To change the resistance of a hand grip strengthener, the user turns a steel screw with two fingers. What they hold has to be designed. The screw's head is 9 mm across, 6.5 mm long and knurled. Its bearing face stands 1.6 mm outside a fixed steel collar, 22 mm across, with a 12 mm washer filling that gap. Neither collar nor washer may be rubbed. At the ends of the travel a user may force it with about 1 N m, and the hands are often damp. 200,000 a year are required.

With 1 N m on a 9 mm head, a push fit would soon slip. ABS is therefore injected round the knurl, with the screw as an insert. Over the 6 mm of head that it grips, the shear is only about 1.3 MPa (1,000 N mm / 4.5 mm / 170 mm²).

The knob is 23.4 mm across, slightly more than the collar, so the fingers reach it freely, and 10.3 mm long. Its rim starts 0.9 mm from the collar. The hub starts 0.5 mm behind the head's bearing face, so that only steel touches the washer. Between hub and rim a ring-shaped hollow keeps the walls near 2 mm, which avoids sink marks in the domed end above it. Over the screw's head the end is about 3 mm thick, so a slight sink may show there. Thirty-two flutes, up to about 0.5 mm deep, give damp fingers a hold. They run out through the dome, so the cavity draws straight off.

The part in FreeCAD (millimetres):

```python
"""Knob. Moulded over the lead screw's knurled head.

z = 0 is the rim, 0.9 mm outside the collar, and z points away from the collar.
"""

import math

import FreeCAD as App
import Part
from FreeCAD import Vector

SCREW_HEAD_D = 9
SCREW_HEAD_L = 6.5
WASHER_T = 1.6
KNOB_D, KNOB_L, KNOB_GAP, FLUTES = 23.4, 10.3, 0.9, 32

Z = Vector(0, 0, 1)


def turned(*profile):
    """A piece revolved about z from corners (r, z) or (r, z, radius)."""
    points = [Vector(p[0], 0, p[1]) for p in profile]
    corners = []  # where the outline reaches, rounds and leaves each corner
    for i, p in enumerate(profile):
        corner = points[i]
        if len(p) == 2:
            corners.append((corner, None, corner))
            continue
        radius = p[2]
        back = (points[i - 1] - corner).normalize()
        ahead = (points[(i + 1) % len(points)] - corner).normalize()
        half = back.getAngle(ahead) / 2
        length = radius / math.tan(half)
        middle = corner + (back + ahead).normalize() * (radius / math.sin(half) - radius)
        corners.append((corner + back * length, middle, corner + ahead * length))
    edges = []
    last = corners[-1][2]
    for start, middle, end in corners:
        edges.append(Part.LineSegment(last, start).toShape())
        if middle is not None:
            edges.append(Part.Arc(start, middle, end).toShape())
        last = end
    section = Part.Face(Part.Wire(edges))
    return section.revolve(Vector(0, 0, 0), Z, 360)


def prism(points, direction):
    return Part.Face(Part.makePolygon(points + points[:1])).extrude(direction)


def flute_form():
    """A flute's cutter, widening upwards, with its rounded end towards -x."""
    length, width, radius = 1.7 / 2, 1 / 2, 0.3
    grow = KNOB_L * math.tan(math.radians(1.2))
    x, y = length - radius, width - radius  # the corner radii's centres
    middle = prism([Vector(-x, -width, 0), Vector(-x, width, 0),
                    Vector(-x, width + grow, KNOB_L), Vector(-x, -width - grow, KNOB_L)],
                   Vector(x + length, 0, 0))
    end = prism([Vector(-x, -y, 0), Vector(-length, -y, 0),
                 Vector(-length - grow, -y, KNOB_L), Vector(-x, -y, KNOB_L)],
                Vector(0, 2 * y, 0))
    corners = []
    for centre, angle in ((Vector(-x, y, 0), 90), (Vector(-x, -y, 0), 180)):
        corner = Part.makeCone(radius, radius + grow, KNOB_L, centre, Z, 90)
        corners.append(corner.rotated(centre, Z, angle))
    return middle.multiFuse([end] + corners).removeSplitter()


def knob_form():
    r = KNOB_D / 2
    head = SCREW_HEAD_D / 2
    hub = head + 1.8
    head_top = WASHER_T - KNOB_GAP + SCREW_HEAD_L
    body = turned((r - 2.2, 0), (r, 0, 0.5), (r - 0.4, 7.6, 2), (6, KNOB_L - 0.9), (5.2, KNOB_L - 0.9), (4.8, KNOB_L - 0.3), (0, KNOB_L),
                  (0, head_top), (head, head_top, 0.5), (head, 1.2),  # the screw head's seat
                  (hub, 1.2), (hub + 0.2, 6.8, 0.6), (r - 2.4, 6, 0.6))
    flute = flute_form().translated(Vector(r + 0.3, 0, 1.4))
    flutes = [flute.rotated(Vector(0, 0, 0), Z, i * 360 / FLUTES) for i in range(FLUTES)]
    return body.cut(flutes)


result = knob_form()
Part.show(result)
```
